The roof of our substation comes in two halves that meet at the ridge. I need the piece that closes one end of a half and its overhang. Sizes run from the ridge line and from the wall top.

- The ridge beam is 183 mm high and stands 1 mm from the ridge line.
- The eave's fascia is 123 mm high, with its outer face at 2243 mm. The roof sheets lie on the straight slope between the two.
- The end wall's face lies 40 mm behind this piece's face, and the wall is 50 mm deep. The undersides of ridge beam and eave start 90 mm behind the face.
- A door opening 2000 mm wide lies below, centred 1103 mm from the ridge. Over it, snow loads the piece with up to 0.6 N/mm.

It must shed rain at -45 to +40 °C. We build 120 a year.

One bent sheet serves as fascia and soffit. The upright face is laser-cut to the slope, 183 mm high at the ridge and 123 mm at the eave, so the roof sheets lie on its edge without packing. Its foot is folded inward by 90 mm: 40 mm closes the overhang and 50 mm lies over the wall. The soffit runs the whole length, and so also closes the corner at the eave.

The piece ends 1 mm short of the ridge line, which keeps the two roof halves from touching there.

Over the door the face works as a beam, even if the header below gives no help. The moment is 0.6 x 2000² / 8 = 300 N m. In mid-opening the face is 153 mm high, and 2 x 153² / 6 = 7800 mm³, so 2 mm S235 sees about 40 MPa.

It is welded to its neighbours and powder coated with the roof.

The model, in OpenSCAD:

```openscad
// Right gable.

$fn = 96;

MODULE_W = 2200;
JOINT_GAP = 6;
HALF_W = MODULE_W / 2;
MODULE_X = HALF_W + JOINT_GAP / 2;
SKIN = 2;
WALL_TOP = 2030;
OVERHANG = 40;
SOFFIT = 90;
RIDGE_Z = 2215;
EAVE_Z = 2155;
RIDGE_GAP = 1;
ROOF_W = MODULE_X + HALF_W + OVERHANG;
ROOF_SLOPE = atan2(RIDGE_Z - EAVE_Z, ROOF_W);
RIDGE_H = RIDGE_Z - WALL_TOP - SKIN;  // soffit to the underside of the roof sheet
BEND_R = SKIN;  // inside radius of the fold
eps = 0.01;

mirrored = false;

function roof_height(x) = RIDGE_H - x * tan(ROOF_SLOPE);

function arc(c, r, from, to) =
    let (n = $fn / 4)
    [for (i = [0 : n]) let (a = from + (to - from) * i / n) c + r * [cos(a), sin(a)]];

// Upright web and soffit flange, folded from one sheet
module fold_profile() {
    r = BEND_R + SKIN;
    polygon(concat(
        [[SOFFIT, 0], [SOFFIT, SKIN]],
        arc([r, r], BEND_R, 270, 180),
        [[SKIN, RIDGE_H], [0, RIDGE_H]],
        arc([r, r], r, 180, 270)
    ));
}

module gable() {
    difference() {
        translate([RIDGE_GAP, 0, 0])
            rotate([90, 0, 90])
                linear_extrude(ROOF_W - RIDGE_GAP)
                    fold_profile();

        // Roof slope along the top of the web
        translate([0, SKIN + eps, 0])
            rotate([90, 0, 0])
                linear_extrude(SKIN + 2 * eps)
                    polygon([
                        [0, RIDGE_H],
                        [ROOF_W + eps, roof_height(ROOF_W + eps)],
                        [ROOF_W + eps, RIDGE_H + eps],
                        [0, RIDGE_H + eps]
                    ]);
    }
}

if (mirrored)
    mirror([0, 1, 0]) gable();
else
    gable();
```
